A sliding table of about two tonnes must be stopped at each end of its stroke if its switches fail. This part holds the buffer, and it must come off, because the table is slid on from the end. It sits on top of a carriage tube, against the vertical face of a steel bar 25 mm high and 20 mm thick that is welded to the tube. The buffer is 50 mm across with an M10 stud 12 mm long. Its axis runs along the bar, 51 mm from the bar's face and 28 mm above the tube. It passes on 12 kN. The table's frame clears the tube by 130 mm. Two per machine make 120 a year, and both ends should use the same part.

The blow acts 51 mm away from the bar, so it tries to twist the block off as well as push it along. A solid S235 block, sawn to 100 × 80 × 55 mm and zinc plated, resists this with two M12 screws into the bar.

The 100 mm runs along the bar and gives the screws their leverage. They stand 65 and 20 mm from the edge about which the block tips, so the nearer one to the buffer carries 12 × 51 / (65 + 20² / 65) = 8.6 kN. They pass 12 mm above the tube, close to the middle of the bar's height. The 80 mm depth covers the buffer, which reaches 76 mm from the bar, and lets M12 × 100 screws use the bar's full 20 mm.

The buffer's face has two M10 threads, 11 mm either side of the middle. Turned round, the same block serves the other end.

CAD program (OpenSCAD, mm):

```openscad
// Stop block. It is tapped for a buffer at either end of the stroke. A run into the buffer gives 12 kN, and 9 kN in the nearer screw.
//
// Drawn about the block's middle: x runs along the bar, away from the buffer, and y points up from the tube. The bar lies at -z at one end of the stroke and at +z at the other.

$fn = 96;

PITCH = 1.5;  // M10
BUFFER_STUD = 10;
BUFFER_TAP = 16;
RACK_SCREW_Z = 12;
STOP_BLOCK = [100, 80, 55];
STOP_SCREWS = [-15, 30];
STOP_BUFFER = [51, 28];  // the buffer from the rack bar's face, and above the tube
eps = 0.01;

function core_depth(depth) = depth + max(4, 4 * PITCH);

// Tapped hole from the origin up along z, with the core drilled deeper than the thread.
module tap(d, depth) {
    translate([0, 0, -eps]) {
        cylinder(d = d, h = depth + eps);
        cylinder(d = d - PITCH, h = core_depth(depth) + eps);
    }
}

difference() {
    cube([STOP_BLOCK[0], STOP_BLOCK[2], STOP_BLOCK[1]], center = true);

    // rack screws
    for (s = STOP_SCREWS)
        translate([s, RACK_SCREW_Z - STOP_BLOCK[2] / 2, 0])
            cylinder(d = 13, h = STOP_BLOCK[1] + 2 * eps, center = true);

    // buffer taps, one for either end of the stroke
    for (side = [-1, 1])
        translate([-STOP_BLOCK[0] / 2, STOP_BUFFER[1] - STOP_BLOCK[2] / 2, side * (STOP_BUFFER[0] - STOP_BLOCK[1] / 2)])
            rotate([0, 90, 0])
                tap(BUFFER_STUD, BUFFER_TAP);
}
```
